A carbon propeller hub, 32 mm in diameter, is clamped on a 10 mm stud with about 6 kN. The nut presses through a serrated lock washer only 16 mm across with a 10.5 mm bore, which would dig into the carbon. Provide a part between lock washer and hub that spreads this force and also covers the hub's two 3.1 mm pin holes, 23 mm apart. The stud leaves 2.5 mm of its length for it. It turns at 3,200 rpm outdoors, and six are needed a year.

Pressed straight onto the hub, the lock washer has about 115 mm² to carry 6 kN, or 52 MPa. A solid ring 2.5 mm thick lets the force spread at about 45 degrees to a 21 mm circle. The pressure on the carbon falls to roughly 23 MPa.

The outside diameter is 28 mm: past the pin holes, whose outer edges lie on a 26.1 mm circle, and still inside the hub's rim. The 10.1 mm bore keeps the ring centred on the stud, so it adds little imbalance.

Turning from aluminium bar makes bore and outside concentric. The edges are tumbled to protect the carbon, and the ring is anodised for outdoor use.

CAD program (build123d, mm):

```python
"""Propeller washer."""

from functools import cache
from build123d import *

M3_HOLE = 3.4
PILOT_D = 10
PROP_WASHER = (28, 2.5)
CUT = Mode.SUBTRACT


def tube(diameter, wall, length, holes=()):
    """Along z from 0. holes: (z, axis) of M3 cross bolts, and the diameter of one that is wider."""
    with BuildPart() as part:
        with BuildSketch():
            Circle(diameter / 2)
            Circle(diameter / 2 - wall, mode=CUT)
        extrude(amount=length)
        for z, axis, *wider in holes:
            with Locations((0, 0, z)):
                Cylinder(max([M3_HOLE, *wider]) / 2, 2 * diameter, rotation=(0, 90, 0) if axis == "X" else (90, 0, 0), mode=CUT)
    return part.part


WASHER_BORE = PILOT_D + 0.1


@cache
def make_propeller_washer():
    return tube(PROP_WASHER[0], (PROP_WASHER[0] - WASHER_BORE) / 2, PROP_WASHER[1])


result = make_propeller_washer()
```
